- Left wall of a four-wheeled robot's welded steel chassis, closed to rain and dust. Datum: ground midway between the wheels; x forward, y left, z up.
- Floor: underside at z 95, edge at y 166, from x −292 to 298. Its front corner is cut from (253.1, 166) to (298, 112.9), so that the wall's outside runs from (254, 168) to (298, 116).
- Two axle units: 62 mm barrels at x ±181, z 150, each with four M6 screws on an 82 mm circle, at 45°. Welded 6 mm plates behind the wall take the wheels' moments.
- Chain tensioner at x 0: two M6 screws, 28 apart one above the other, shift 38 mm vertically about z 190.5.
- Lid: its outside slopes inward at 50° from y 180, z 362, and its layers are 5 mm thick. M6 screws enter square to the slope at z 382, x −280, −180, −97, 53, 110 and 210.
- A 6 mm foam seal rests at z 362 round the cut corner.
- 60 a year.

The wall has to close the box and give the lid a true seat; the wheels' moments go into the plates behind it. So 2 mm S235 is enough, laser-cut, bent and welded to the steel floor.

One blank makes wall, corner and lid seat, with three bends:

- The top turns in by 40° as a 28 mm flange, parallel to the lid and 5 mm under its outside, so the layers lie flat on it. Six 8.7 mm holes take pressed-in M6 nuts, since 2 mm of sheet is too thin for a thread.
- The front turns by about 50° to follow the floor's cut corner.
- A small lip on that corner carries the foam seal. Where the lip stops, a short upstand backs the seal instead. Between the two, the bend needs a relief: 2 mm wide, and 5 mm high below the seal. Rain and dust would enter there, so after bending it is filled with weld up to the lip's top, and dressed flush before coating so that the seal lies flat. The model shows the relief as the laser cuts it, without the weld.

The axle holes are 62.4 mm, 0.4 mm over the barrels. The tensioner's slot is 72.6 × 6.6 mm: screw spacing, travel and one screw clearance.

The model, in CadQuery:

```python
"""Left side."""

import math
import cadquery as cq

CLEAR = {2: 2.4, 3: 3.4, 4: 4.5, 5: 5.5, 6: 6.6, 8: 9}
CLINCH = {3: (4.2, 6.3, 1.5), 4: (5.4, 7.9, 2), 5: (6.4, 8.7, 2), 6: (8.7, 11, 4)}  # self-clinching nuts: shank, body, height
TYRE_R = 150
CHAIN_PITCH, CHAIN_LINKS, SPROCKET_TEETH = 12.7, 76, 19  # ISO 606 08B-1
CHAIN_HEIGHT = 11.8
SPROCKET_R = CHAIN_PITCH / 2 / math.sin(math.pi / SPROCKET_TEETH)
AXLE_X = (CHAIN_LINKS - SPROCKET_TEETH) * CHAIN_PITCH / 4
HOUSING_D = 62
HOUSING_PCD = 82
TENSIONER_D = 30
TENSIONER_TRAVEL = 38
TENSIONER_PITCH = 28
TENSIONER_Z = TYRE_R + SPROCKET_R + CHAIN_HEIGHT / 2 + TENSIONER_D / 2
TUB_FRONT, TUB_REAR, TUB_Y, TUB_FLOOR, TUB_TOP = 298, -292, 168, 95, 362
TUB_CORNER_X = 254
TUB_NOSE_Y = 116
SIDE_T = 2
TUB_FLANGE = 28
TUB_LIP = 22
LID_Z = 362
LID_Y = 180
LID_T = 2
BRIDGE_T = 3
SLOPE = 50
LID_FRONT = 325
LID_NOSE_Y = 124
LID_CORNER_X = 257
FASTENER_Z, HANDLE_X, HANDLE_PITCH, KNOB_X = 382, (160, -230), 100, (-97, 53)
END_SEAL = (6, 1.5)
SIDES = (-1, 1)


def sin(degrees):
    return math.sin(math.radians(degrees))


def cos(degrees):
    return math.cos(math.radians(degrees))


def tan(degrees):
    return math.tan(math.radians(degrees))


CORNER = cq.Vector(LID_Y - LID_NOSE_Y, LID_FRONT - LID_CORNER_X, 0).normalized()  # the way that the lid's corner facet looks, in plan
FLANGE_DEPTH = LID_T + BRIDGE_T
FLANGE_Z = LID_Z + (LID_Y - TUB_Y - FLANGE_DEPTH / sin(SLOPE)) * tan(SLOPE)
SLOPE_NORMAL = (0, sin(SLOPE), cos(SLOPE))


def slope_y(z):
    return LID_Y - (z - LID_Z) / tan(SLOPE)


HANDLE_FEET = [x + s * HANDLE_PITCH / 2 for x in HANDLE_X for s in SIDES]
AXLES = [(end * AXLE_X, TYRE_R) for end in SIDES]
HOUSING_BOLTS = [(HOUSING_PCD / 2 * cos(a), HOUSING_PCD / 2 * sin(a)) for a in (45, 135, 225, 315)]


def make_left_side():
    """Side plate with the chassis's corner facet, and a sloping flange that carries the lid."""
    lip_z = TUB_TOP - SIDE_T
    heel, toe = cq.Vector(TUB_CORNER_X, TUB_Y, 0), cq.Vector(TUB_FRONT, TUB_NOSE_Y, 0)
    facet_length = (heel - toe).Length
    facet_way = (heel - toe).normalized()
    facet_normal = cq.Vector(TUB_Y - TUB_NOSE_Y, TUB_FRONT - TUB_CORNER_X, 0).normalized()
    facet_angle = math.degrees(math.atan2(TUB_Y - TUB_NOSE_Y, TUB_FRONT - TUB_CORNER_X))
    root = facet_length * 3 / 4  # measured from the toe
    relief = root + SIDE_T  # from here to the root the blank is notched for the bend; drawn open, welded shut and dressed before coating
    seal_z = lip_z + END_SEAL[0]

    # bends have an inner radius of SIDE_T
    flange_back = 2 * SIDE_T * tan((90 - SLOPE) / 2)
    facet_back = 2 * SIDE_T * tan(facet_angle / 2)
    wall_end, wall_top = TUB_CORNER_X - facet_back, FLANGE_Z - flange_back
    flange_length = TUB_CORNER_X - 18 - TUB_REAR

    # side wall, with the axle housings and the tensioner's slot
    wall = (
        cq.Workplane("XZ", origin=(0, TUB_Y, 0))
        .moveTo(TUB_REAR, TUB_FLOOR)
        .rect(wall_end - TUB_REAR, wall_top - TUB_FLOOR, centered=False)
        .extrude(SIDE_T)
        .pushPoints(AXLES)
        .circle((HOUSING_D + 0.4) / 2)
        .cutBlind(SIDE_T)
        .pushPoints([(x + dx, z + dz) for x, z in AXLES for dx, dz in HOUSING_BOLTS])
        .circle(CLEAR[6] / 2)
        .cutBlind(SIDE_T)
        .pushPoints([(0, TENSIONER_Z - TENSIONER_TRAVEL / 2)])
        .slot2D(TENSIONER_PITCH + TENSIONER_TRAVEL + CLEAR[6], CLEAR[6], 90)
        .cutBlind(SIDE_T)
    )

    # sloping flange
    flange_bend = (
        cq.Workplane("XY", origin=(0, 0, wall_top))
        .moveTo(TUB_REAR, TUB_Y - SIDE_T)
        .rect(flange_length, SIDE_T, centered=False)
        .revolve(90 - SLOPE, (0, TUB_Y - 2 * SIDE_T), (1, TUB_Y - 2 * SIDE_T))
    )
    flange = (
        cq.Workplane(cq.Plane((0, TUB_Y, FLANGE_Z), (1, 0, 0), SLOPE_NORMAL))
        .moveTo(TUB_REAR, -TUB_FLANGE)
        .rect(flange_length, TUB_FLANGE - flange_back, centered=False)
        .extrude(-SIDE_T)
    )
    nut_holes = (
        cq.Workplane(cq.Plane((0, slope_y(FASTENER_Z), FASTENER_Z), (1, 0, 0), SLOPE_NORMAL))
        .workplane(offset=-FLANGE_DEPTH)
        .pushPoints([(x, 0) for x in (*HANDLE_FEET, *KNOB_X)])
        .circle(CLINCH[6][0] / 2)
        .extrude(-SIDE_T)
    )

    # corner facet; its upstand backs the nose seal where no lip fits
    facet_bend = (
        cq.Workplane("YZ", origin=(wall_end, 0, 0))
        .moveTo(TUB_Y - SIDE_T, TUB_FLOOR)
        .rect(SIDE_T, seal_z - TUB_FLOOR, centered=False)
        .revolve(facet_angle, (TUB_Y - 2 * SIDE_T, 1), (TUB_Y - 2 * SIDE_T, 0))
    )
    facet = (
        cq.Workplane(cq.Plane(toe, facet_way, facet_normal))
        .polyline([
            (0, TUB_FLOOR),
            (facet_length - facet_back, TUB_FLOOR),
            (facet_length - facet_back, seal_z),
            (relief, seal_z),
            (relief, lip_z - 1.5 * SIDE_T),
            (root, lip_z - 1.5 * SIDE_T),
            (root, lip_z - SIDE_T),
            (0, lip_z - SIDE_T),
        ])
        .close()
        .extrude(-SIDE_T)
    )

    # lip that carries the nose seal
    lip_bend = (
        cq.Workplane(cq.Plane(toe + cq.Vector(0, 0, lip_z - SIDE_T), facet_way, (0, 0, 1)))
        .rect(root, SIDE_T, centered=False)
        .revolve(90, (0, -SIDE_T), (1, -SIDE_T))
    )
    lip_root, lip_end = toe + facet_way * root, cq.Vector(TUB_LIP - 2, 3, 0)
    lip = (
        cq.Workplane("XY", origin=(0, 0, lip_z))
        .polyline([
            lip_root + CORNER * (SIDE_T / CORNER.dot(facet_normal)),
            toe + lip_end * (SIDE_T / lip_end.dot(facet_normal)),
            toe + lip_end,
            toe + cq.Vector(TUB_LIP - 2, 8, 0),
            lip_root + CORNER * 9,
        ])
        .close()
        .extrude(SIDE_T)
    )

    return (
        wall.union(flange_bend)
        .union(flange)
        .union(facet_bend)
        .union(facet)
        .union(lip_bend)
        .union(lip)
        .cut(nut_holes)
    )


result = make_left_side()
```
